Two of these plates, 154 mm apart, form the yoke in which a manipulator's parallel arms pivot. From the lower pivot's axis, the second pivot is 250 mm higher, and a foot plate 230 mm long is welded across at 425 mm. Both pins are 39.96 mm in diameter here. Their 68 mm heads are held to one plate's outer face by two M6 screws, 54 mm apart.

A closing plate, 180 mm long, is welded under the lower ends; between the plates the moving arm sweeps to 142 mm below the datum. An air valve hangs on one outer face by two M5 screws, 64 mm apart, centred 65 mm behind and 45 mm below the datum. The pair carries 27 kN at the lower pivot and a 15.5 kN horizontal pull at the upper. The tool is 3.5 m out, 2.1 m of it beyond the arms' outer pivots. Four plates a year.

The pull at the upper pivot and the thrust at the lower make a couple of 15.5 kN x 0.25 m = 3.9 kN m at the foot plate. Two plates 200 mm wide and 25 mm thick see about 12 MPa from it. They are that heavy for stiffness: any give between pivots 250 mm apart grows about 8 times at the tool.

Plasma-cut S355 suits this thickness. The lower end lies 152 mm under the datum, 10 mm below the arm's sweep, and it tapers to 170 mm. The arm's edge slopes 38 degrees there, so at the nearest it clears the closing plate by a little over 7 mm.

The 40 mm bores are finished in the welded yoke, so both plates share one axis. The M6 threads are blind, 13 mm deep. Both plates are cut and tapped alike, so one drawing serves, and a few threads stay empty.

The model, in CadQuery:

```python
"""Upright."""

import cadquery as cq

ARM_PITCH = 250
PITCH = {4: 0.7, 5: 0.8, 6: 1, 8: 1.25, 10: 1.5, 12: 1.75, 16: 2, 24: 3}
POST_Z0 = 2640
POST_FOOT = (230, 280, 25)
UPRIGHT_W, UPRIGHT_T, UPRIGHT_Z0 = 200, 25, 2038
PIVOT_Z = 2190
VALVE_HOLES = 64
DUMP_AT = (-65, -45)  # from the lower arm's pivot; its lever hangs down to 2 m above the floor
KEEPER_PCD = 54
PIN_SHOULDER = 40
UPRIGHT_Z1 = POST_Z0 - POST_FOOT[2]


def tap(part, d, depth, places):
    """Blind metric threads, down from the part's workplane; the tap drill goes three pitches further."""
    return (
        part.pushPoints(places)
        .hole(d, depth)
        .pushPoints(places)
        .hole(round(d - PITCH[d], 1), depth + 3 * PITCH[d])
    )


def pin_hole(part, d, t, *places):
    """Bores in a plate of thickness t, each with a lead-in and the two threads for its pin's keeper screws."""
    keepers = [(x + dx, y) for x, y in places for dx in (-KEEPER_PCD / 2, KEEPER_PCD / 2)]
    part = (
        part.copyWorkplane(cq.Workplane("XY", origin=(0, 0, t)))
        .pushPoints(places)
        .cskHole(d, d + 2, 90)
    )
    return tap(part, 6, 13, keepers)


def make_upright():
    """From the lower arm's pivot."""
    w, low, top = UPRIGHT_W / 2, UPRIGHT_Z0 - PIVOT_Z, UPRIGHT_Z1 - PIVOT_Z
    upright = (
        cq.Workplane("XY")
        .polyline([(15 - w, low), (w - 15, low), (w, 0), (w, top), (-w, top), (-w, 0)])
        .close()
        .extrude(UPRIGHT_T)
    )
    upright = pin_hole(upright, PIN_SHOULDER, UPRIGHT_T, (0, 0), (0, ARM_PITCH))
    back = cq.Workplane(cq.Plane(origin=(*DUMP_AT, 0), xDir=(1, 0, 0), normal=(0, 0, -1)))
    # for the dump valve
    return tap(upright.copyWorkplane(back), 5, 10, [(0, -VALVE_HOLES / 2), (0, VALVE_HOLES / 2)])


result = make_upright()
```
